The sitter's feet rest on the front crosspiece of a wheelchair's foot frame, which must take 1,000 N straight down at its middle. It spans the 264 mm between two mild steel rails, 8 mm thick, and two castors have their flat top plates under both rails and crosspiece; from the middle of the frame's front edge, each plate offers one M8 bolt to this piece, 79 mm to the side and 13 mm back. Five a year, for indoor use with wet shoes and damp cleaning.

A flat bar of S235, 50 mm wide and 8 thick, sawn square to 264 mm, fits between the rails and is welded to them. Its thickness equals theirs, so the castor plates lie flat across the joint once the welds are ground flush underneath. The frame is painted after welding, against wet shoes and damp cleaning.

If I take the ends as free to turn, 1,000 N in the middle gives 66 Nm. On 533 mm³ that is 124 MPa of the steel's 235. A 6 mm bar would reach 220, with almost nothing left. The welds stiffen the ends, so the real stress is lower.

Two tapped M8 holes take the castor screws. They lie 12 mm ahead of the bar's centreline, which leaves 9 mm of steel to the front edge. Bending there is well below its peak, so the holes don't govern. The 50 mm width also gives the shoes something to stand on.

The holes are tapped because feet rest here. In plain 9 mm holes, M8 x 30 bolts from below would end 19 mm above the bar, with only about 143 mm free between their nuts, and shorter bolts would still leave the nuts underfoot. M8 x 10 screws with threadlocker, from below through the 3 mm castor plates, hold in 7 mm of thread and end 1 mm below the top face. The threads are plugged while the frame is painted.

The part in CadQuery (millimetres):

```python
"""Foot bar. The origin is the bar's centre, 25 mm behind the middle of the frame's front edge; x runs to the rear, y up and z across the chair."""

import cadquery as cq

SIDES = (-1, 1)  # left, right, seen from the front
RAIL_W, RAIL_X = 40, 152  # the two rails that the bar joins: width, and centreline from the chair's middle
FOOT_FRONT, FOOT_T, FOOT_BAR_W = -486, 8, 50
CASTOR_X = 119
CASTOR_Y = -443
CASTOR_HX = 80
CASTOR_HY = 60


def foot_bar_holes():
    return [(CASTOR_Y - CASTOR_HY / 2 - FOOT_FRONT - FOOT_BAR_W / 2, s * (CASTOR_X - CASTOR_HX / 2)) for s in SIDES]


half = RAIL_X - RAIL_W / 2
bar = (
    cq.Workplane("XZ")
    .rect(FOOT_BAR_W, 2 * half)
    .pushPoints(foot_bar_holes())
    .circle(8 / 2)  # M8, for castor screws that end below the top face
    .extrude(FOOT_T / 2, both=True)
)

result = bar
```
